- Hinge between a torque wrench's tubular body and the arm that swings inside it, by about 1 degree at each click.
- It crosses two flats on the body, 21.5 mm apart. The walls under them are 1.25 mm thick at their thinnest.
- Holes in both walls and in the 17.5 mm thick arm are 6 mm, in line.
- Load: about 1.2 kN across the pin at 125% of top torque, mostly along the body.
- It must stay in place when the wrench is dropped, yet come out for repair.
- Oil and damp; 5,000 clicks at full load.
- Needed: 20,000 a year.

The 6 mm holes settle the diameter, and strength is easy: a 5.9 mm pin in double shear sees 1,200 / 54.7 = 22 MPa. The thin walls take 1,200 / (2 × 1.25 × 5.9) = 81 MPa in bearing.

An 8 mm head, 1.4 mm high, rests on one flat. Past the other flat a 5 mm groove takes a standard snap-on clip, with 0.3 mm of end play so that the arm swings freely. The clip comes off for repair. A chamfered tip helps the pin through three holes in line.

I cold head it from 16MnCr5, case harden it for the rubbing at each click, grind the shank and copper it.

CAD program (CadQuery, mm):

```python
"""Pivot pin."""

import cadquery as cq

FLATS_AF = 21.5
PIVOT_HEAD_D = 8
PIVOT_HEAD_H = 1.4
PIVOT_D = 5.9
CLIP_GROOVE = 5
CLIP_T = 0.7
CLIP_GAP = 0.3
PIVOT_TIP = 1.2


def pivot_profile(stock=0):
    """Radius and height; the head bears on z = 0."""
    r, head, groove, tip = PIVOT_D / 2 + stock, PIVOT_HEAD_D / 2, -FLATS_AF - CLIP_GAP, -FLATS_AF - CLIP_GAP - CLIP_T - 0.05 - PIVOT_TIP
    return [(0, tip), (r - 0.3, tip), (r, tip + 0.3), (r, groove - CLIP_T - 0.05), (CLIP_GROOVE / 2, groove - CLIP_T - 0.05), (CLIP_GROOVE / 2, groove), (r, groove),
            (r, 0), (head, 0), (head, PIVOT_HEAD_H - 0.4), (head - 0.4, PIVOT_HEAD_H), (0, PIVOT_HEAD_H)]


pin = (
    cq.Workplane("XZ")
    .polyline(pivot_profile())
    .close()
    .revolve(360, (0, 0, 0), (0, 1, 0))
)

result = pin
```
